A linear motor's three flat coils and their circuit board are potted as one blade, which this part holds by its edge on the stage's base. Datum: x from the magnets' centre line, y up from the coils' middle, z forward from the board's back (mm).

- Blade: z 0 to 5.4, y ±27 (board to −35.5), its edge at x 15. Resin is poured in after assembly and needs 0.3 in front of the blade and behind it.
- Base: floor z −6.5, side wall x 16.5, lower end y −46.5; M2 screws at x 12, y 0 and ±17.5.
- Moving parts: magnet plates up to x 6.5, carriage at z 12.3.
- Two screened cables leave downward at x 12: 4.1 at z −3, 3.8 at z 7. A cap clamps them with an M2.5 screw at z 2, y −43.5. Their screens are earthed here.
- Load: 18.5 N along y; 2.1 W of heat into the base. 300 a year.

Heat and thrust both leave the blade through this piece, so it is aluminium, milled and screwed flat to the base. It is anodised, but the cable grooves and threads stay bare to earth the screens.

The main block is 9 × 17 × 54 mm, with a slot 6 mm wide and 7.5 mm deep. That is the 5.4 mm blade plus 0.3 mm of insulating resin on each side. The cheeks, 6.2 and 4.8 mm thick, take heat from the coil ends. Two 3 mm holes through the front cheek let the resin in, and once set it keys the blade in place.

Below the block only a 1.5 mm neck goes on, which leaves room for the wires from board to cables. It ends in a lug 4.5 mm thick with two half-round grooves. A low bead across each groove bites into the cable. The M2.5 thread between them pulls the cap down evenly on both.

The part in FreeCAD (millimetres):

```python
"""Coil holder."""

import FreeCAD as App
import Part
from FreeCAD import Vector

LENGTH = 84
END = LENGTH / 2
TRACK_X, TRACK_Y, TRACK_W = -15, 4, 25
IRON_T = 3
SPACER_H = 11
POLE = 10.5
MAGNET_W = 13
MAGNET_T = 2.7
GAP_Y = TRACK_Y + IRON_T + SPACER_H / 2
MAGNET_X = TRACK_X + TRACK_W - MAGNET_W / 2
COIL_RISE, AIR_GAP = 4.5, 0.4
BLADE_T = SPACER_H - 2 * (MAGNET_T + AIR_GAP)
COIL_PITCH = 5 * POLE / 3  # three coils to five poles; the middle one is connected the other way round
COIL_Y = [COIL_PITCH * i for i in (-1, 0, 1)]
BLOCK_L = 54
RESIN = 0.3
HOLDER_W = 9
HOLDER_H = 17
NECK_W = 1.5
LUG_W = 4.5
LUG_L = 6
BOARD_T = 0.6
KEY_D = 3
CABLE_PITCH, CABLE_GROOVE, MOTOR_CABLE, HALL_CABLE = 10, 4, 4.1, 3.8
SQUEEZE = 0.1
BEAD = 0.3
BEAD_END = 1  # the deep groove ends in a ball, centred so far from the bead
FLOOR_Y = 22
CHANNEL_R = 20
BOARD_Y = GAP_Y + BLADE_T / 2 + BOARD_T
HOLDER_X, HOLDER_T, HOLDER_FOOT = CHANNEL_R - MAGNET_X, FLOOR_Y - BOARD_Y, -END - COIL_RISE
LUG = Vector(HOLDER_X - LUG_W, HOLDER_FOOT + LUG_L / 2, HOLDER_H / 2 - HOLDER_T)  # middle of its clamping face
CABLES = {-CABLE_PITCH / 2: MOTOR_CABLE, CABLE_PITCH / 2: HALL_CABLE}  # diameter at each groove of the lug
BOARD_LEFT, BOARD_RIGHT = HOLDER_X - HOLDER_W, HOLDER_X - NECK_W
SLOT_TOP = BOARD_T + BLADE_T + RESIN
KEYS = [((BOARD_LEFT + BOARD_RIGHT) / 2, s * COIL_PITCH / 2) for s in (-1, 1)]  # the resin enters here, and keys the blade in its slot
LEFT = Vector(-1, 0, 0)
UP = Vector(0, 0, 1)
DOWN = Vector(0, 0, -1)
PITCH = {1.6: 0.35, 2: 0.4, 2.5: 0.45, 3: 0.5, 4: 0.7, 5: 0.8}
TAP, RUN_OUT, BOTH = True, 2, (-1, 1)  # the drill goes RUN_OUT pitches past the thread
# face, places, diameter, depth, tapped
HOLDER_HOLES = {
    "resin keys": (UP, [Vector(x, y, HOLDER_H - HOLDER_T) for x, y in KEYS], KEY_D, 5, False),
    "holder screws": (DOWN, [Vector(HOLDER_X - HOLDER_W / 2, y, -HOLDER_T) for y in COIL_Y], 2, 4.5, TAP),
    "cap screw": (LEFT, [LUG], 2.5, LUG_W + 1, TAP)}


def pilot(d, depth):
    """Diameter and depth of the drill that goes before a tap."""
    return d - PITCH[d], depth + RUN_OUT * PITCH[d]


def drill(part, table):
    """Cuts a table of holes in the part."""
    for face, places, d, depth, tapped in table.values():
        for p in places:
            part = part.cut(Part.makeCylinder(d / 2, depth, p, face * -1))
            if tapped:
                pilot_d, pilot_depth = pilot(d, depth)
                part = part.cut(Part.makeCylinder(pilot_d / 2, pilot_depth, p, face * -1))
    return part


def span(x0, x1, y0, y1, z0, z1):
    """A box between limits."""
    return Part.makeBox(x1 - x0, y1 - y0, z1 - z0, Vector(x0, y0, z0))


def cable_grooves(part):
    """Half of each cable's seat: a shallow groove, deepened from both ends up to the bead."""
    r = CABLE_GROOVE / 2
    ball = Part.makeSphere(r, Vector(0, 0, 0), Vector(0, 0, 1), 0, 90, 360)
    cutter = Part.makeCylinder(r, LUG_L / 2, Vector(0, 0, -LUG_L / 2)).fuse(ball)
    for z, d in CABLES.items():
        x = (d - SQUEEZE - CABLE_GROOVE) / 2
        start = LUG + Vector(x - BEAD / 2, -LUG_L / 2, z)
        part = part.cut(Part.makeCylinder(r, LUG_L, start, Vector(0, 1, 0)))
        for s in BOTH:
            # the ball points to the bead
            place = App.Placement(LUG + Vector(x, s * BEAD_END, z), App.Rotation(Vector(0, -s, 1), 180))
            part = part.cut(cutter.transformed(place.toMatrix()))
    return part


bottom, top = -HOLDER_T, HOLDER_H - HOLDER_T
block = span(BOARD_LEFT, HOLDER_X, -BLOCK_L / 2, BLOCK_L / 2, bottom, top)
neck = span(BOARD_RIGHT, HOLDER_X, HOLDER_FOOT, 0, bottom, top)  # the neck leaves room for the motor's wires
lug = span(LUG.x, HOLDER_X, HOLDER_FOOT, HOLDER_FOOT + LUG_L, bottom, top)
holder = block.multiFuse([neck, lug]).removeSplitter()

# the slot's cheeks hold the blade and take its heat
holder = holder.cut(span(BOARD_LEFT, BOARD_RIGHT, -BLOCK_L / 2, BLOCK_L / 2, -RESIN, SLOT_TOP))
holder = cable_grooves(holder)
holder = drill(holder, HOLDER_HOLES)

result = holder.removeSplitter()
Part.show(result)
```
